Keep a ball bearing in its seat, inside the greased end of a robot joint.

- The bearing is 30 × 42 × 7. Its outer ring stands 0.03 to 0.15 mm proud of the aluminium plate around it. Only that ring may be touched; seal and inner ring begin inside Ø38.2.
- The plate has a round recess of Ø59 about the bearing, with three M2.5 threads on Ø52, 120° apart. M2.5 × 6 socket screws are used.
- A rotating hub of Ø44 runs in front, 2.5 mm from the bearing's face, at up to 3,750 rpm.
- Loose flakes or rust would get into the reducer's teeth.
- 900 a year.

The hub leaves 2.5 mm, so the part has to be thin and flat: a ring of sheet, laser cut. At 1.5 mm it keeps 1 mm clear of the hub.

I choose stainless 304 because it needs no plating or paint that could flake into the gear, and it doesn't rust if the grease is wiped off in service.

The outside is Ø58, which drops into the Ø59 recess. The bore is Ø38.8, just outside the seal's Ø38.2, so the ring overlaps the bearing's outer ring by 1.6 mm all round and touches nothing that turns. Three Ø2.9 holes on Ø52 take the screws.

Since the bearing stands proud, the screws press the retainer on it before the plate, as long as no burr lies between: the bearing may stand out by only 0.03 mm, and a laser burr can be higher. So the ring is deburred on both faces and in its holes after cutting, and washed. That also keeps loose burrs out of the reducer's teeth.

CAD program (CadQuery, mm):

```python
"""Large retainer."""

import cadquery as cq

RETAINER_T = 1.5
RETAINER_SCREW = 2.5


class Joint:
    """The sizes of a joint. Z runs from the output flange's face toward the cap; the stub points along X."""

    def __init__(j, of):
        # Rotor shaft, its bearings (bore, outside, width) and the centre tube
        j.front_bearing = of((30, 42, 7), (17, 26, 5))
        # The front bearing is held both ways: its outer ring between a lip and a retainer, its inner ring between a shoulder and a spacer with a DIN 471 circlip
        j.retainer_d, j.retainer_pcd = of(58, 43), of(52, 37)


LARGE = Joint(lambda large, small: large)
CLEAR = {2.5: 2.9, 3: 3.4, 4: 4.5, 5: 5.5, 6: 6.6, 8: 9, 10: 11, 12: 13.5}


def race_d(bearing, outer):
    """How far a shoulder may reach over the inner or the outer ring of a ball bearing."""
    bore, d, _ = bearing
    return round(bore + (d - bore) * (0.68 if outer else 0.32), 1)


def make_retainer(j):
    """It lies flat on z = 0."""
    return (
        cq.Workplane("XY")
        .circle(j.retainer_d / 2)
        .circle(race_d(j.front_bearing, True) / 2 + 0.3)
        .polarArray(j.retainer_pcd / 2, 0, 360, 3)
        .circle(CLEAR[RETAINER_SCREW] / 2)
        .extrude(RETAINER_T)
    )


result = make_retainer(LARGE)
```
